The video antenna of a small quadcopter stands at the tail and needs a mount between the two rear standoffs. Datum: midway between them, at the height where the mount rests on two collars, 8 across. y points rearward, z up, in mm.

The standoffs are 5 across, at x ±9. The roof's underside is at z 15, with a notch about 9 wide, open to the rear, from y −4. In front, the transmitter's hot rear wall is at y −6.2, and the antenna's coax comes from there, low down; its plug passes a 2.8 hole.

The antenna has a soft stalk, 3.4 across, that bends 10 degrees below its cap. The stalk should lean back, away from the battery, and the cap stand nearly upright. A crash puts 6 N on the cap, 52 above the stalk's foot. The antenna should pull out by hand. We make 100 craft a year; rubbery filament is out.

Two sleeves, 15 mm high with 5.3 mm bores, slide over the standoffs and fill the height under the roof. A 3 mm web joins them and carries a tube that leans back 12 degrees. With the stalk's 10 degree bend, the cap ends 2 degrees from upright.

The tube is 6.4 mm across and rises through the roof's notch. Its bore is 3.2 mm for the 3.4 mm stalk, with a ring of 2.8 mm inside. The soft stalk squeezes past, holds, and can be pulled out. It stops on a shoulder 8 mm up the tube. Below that a 2.8 mm way and a slot in the web lead the coax forward.

In a crash the tube sees 6 x 45 / 24 mm³ = 11 MPa at the roof. PETG has about 45, but less across printed layers, and the part is printed upright; so this is to be tested. So is the heat, as the sleeves stand 2.2 mm from the transmitter.

The model, in CadQuery:

```python
"""Antenna mount. Between the rear standoffs, standing on z = 0."""

import cadquery as cq

STANDOFF_D = 5
REAR_POST = (9, 60)
SLEEVE_D = 8
SLEEVE_PLAY = 0.3
MOUNT_H = 15
GRIP_D, BEAD_D, BEAD_R = 3.2, 2.8, 0.5  # the bore that squeezes the antenna's soft stalk, and the ring inside it
COAX_WAY = 2.8  # passes a U.FL plug
MAST_Y, MAST_LEAN, MAST_TUBE_D, MAST_TUBE_H, MAST_SEAT = 60.5, 12, 6.4, 19, 8  # from the mount's underside
UP = (True, True, False)
MAST = cq.Location((0, MAST_Y - REAR_POST[1], 0), (-MAST_LEAN, 0, 0))

tube = cq.Workplane("XY").workplane(offset=-1).circle(MAST_TUBE_D / 2).extrude(MAST_TUBE_H + 1)
below = cq.Workplane("XY", origin=(0, 0, -10)).box(30, 30, 10, centered=UP)

# the stalk is gripped above a shoulder
bore = (
    cq.Workplane("XZ")
    .polyline([
        (0, -1),
        (COAX_WAY / 2, -1),
        (COAX_WAY / 2, MAST_SEAT),
        (GRIP_D / 2, MAST_SEAT),
        (GRIP_D / 2, MAST_TUBE_H - 0.4),
        (GRIP_D / 2 + 0.4, MAST_TUBE_H),
        (0, MAST_TUBE_H),
    ])
    .close()
    .revolve(360, (0, 0, 0), (0, 1, 0))
)
bead = (
    cq.Workplane("XZ")
    .moveTo(BEAD_D / 2 + BEAD_R, (MAST_SEAT + MAST_TUBE_H) / 2)
    .circle(BEAD_R)
    .revolve(360, (0, 0, 0), (0, 1, 0))
)
bore = bore.cut(bead)

mount = (
    cq.Workplane("XY")
    .rarray(2 * REAR_POST[0], 1, 2, 1)
    .circle(SLEEVE_D / 2)
    .extrude(MOUNT_H)
    .union(cq.Workplane("XY", origin=(0, 1, 0)).box(2 * REAR_POST[0], 3, MOUNT_H, centered=UP))
    .union(cq.Workplane(obj=tube.val().moved(MAST)).cut(below))
    .cut(cq.Workplane(obj=bore.val().moved(MAST)))
)

# way for the coax
mount = mount.cut(
    cq.Workplane("XY", origin=(0, -1.5, 0)).box(COAX_WAY - 0.2, 5, MAST_SEAT - 1, centered=UP)
)

mount = (
    mount.faces("<Z")
    .workplane(origin=(0, 0, 0))
    .rarray(2 * REAR_POST[0], 1, 2, 1)
    .cskHole(STANDOFF_D + SLEEVE_PLAY, STANDOFF_D + SLEEVE_PLAY + 2 * 0.4, 90)
)

result = mount
```
